- Job: the floor of a hall shoe cabinet. It ties three upright panels together and joins them to a steel base.
- Datum: middle of the front edge; x sideways, y to the rear.
- Above: side panels 15 mm thick, centred at x = ±527.5, and a 30 mm upright at x = 0. All are 236 mm deep. Their lower edges have 8 mm dowel holes, 20 deep, at y = 22 and 214, and 3.5 mm pilots, 27 deep, at y = 70 and 166.
- Below: two 15.9 mm square steel bars along y at x = ±514. M6 bolts rise 8.8 mm out of them at y = 46, 94, 142 and 190.
- A tilting flap passes 1.2 mm above the upper face near the front.
- Load: the loaded cabinet's weight; about 360 N of pull on a bolt (estimate) when the cabinet is slid along.
- Dry hall, white. The works has no ready-faced board.
- 10,000 a year.

The side panels fix the outline at 1,070 × 236 mm. I use 15 mm MDF, routed, drilled from both faces and painted, since it needs no facing or edge strip.

Each panel gets two 8 mm dowel holes, 11 deep, to locate it and take shear. Two 5.5 mm clearance holes take 5 × 40 screws from below, which leaves 25 mm of screw in the panel's edge. Their 10 mm countersinks matter: the outer heads end 522.5 mm from the middle and the bars at 521.9 mm, so the heads just miss the steel.

MDF holds no M6 thread that can be undone and done up again. The eight bolt positions are therefore 8 mm holes for screw-in inserts, 12 deep. That clears the 8.8 mm bolts and leaves 3 mm of board, so nothing shows inside the cabinet.

CAD program (FreeCAD, mm):

```python
"""Bottom."""

import FreeCAD as App
import Part
from FreeCAD import Vector

WIDTH, DEPTH, BOARD = 1070, 236, 15
INNER = WIDTH / 2 - BOARD
DOWEL_D = 8
FACE_DEEP = 11
SCREW_CLEAR = 5.5
SCREW_HEAD = 10
BOTTOM_SCREWS = (70, DEPTH - 70)
BOTTOM_DOWELS = (22, DEPTH - 22)
INSERT_BORE = 8
INSERT_DEEP = 12
LEG_X = 514
BASE_BOLTS = (-72, -24, 24, 72)

WALL_XS = (-INNER - BOARD / 2, 0, INNER + BOARD / 2)
OVER_BASE = [(x, DEPTH / 2 + y) for x in (-LEG_X, LEG_X) for y in BASE_BOLTS]

board = Part.makeBox(WIDTH, DEPTH, BOARD, Vector(-WIDTH / 2, 0, 0))

holes = []
for x in WALL_XS:
    for y in BOTTOM_SCREWS:
        holes.append(Part.makeCylinder(SCREW_CLEAR / 2, BOARD, Vector(x, y, 0)))
        # 90 degree countersink, open at the underside
        holes.append(Part.makeCone(SCREW_HEAD / 2, 0, SCREW_HEAD / 2, Vector(x, y, 0)))
    for y in BOTTOM_DOWELS:
        holes.append(
            Part.makeCylinder(DOWEL_D / 2, FACE_DEEP, Vector(x, y, BOARD - FACE_DEEP))
        )
for x, y in OVER_BASE:
    holes.append(Part.makeCylinder(INSERT_BORE / 2, INSERT_DEEP, Vector(x, y, 0)))

result = board.cut(holes).removeSplitter()
Part.show(result)
```
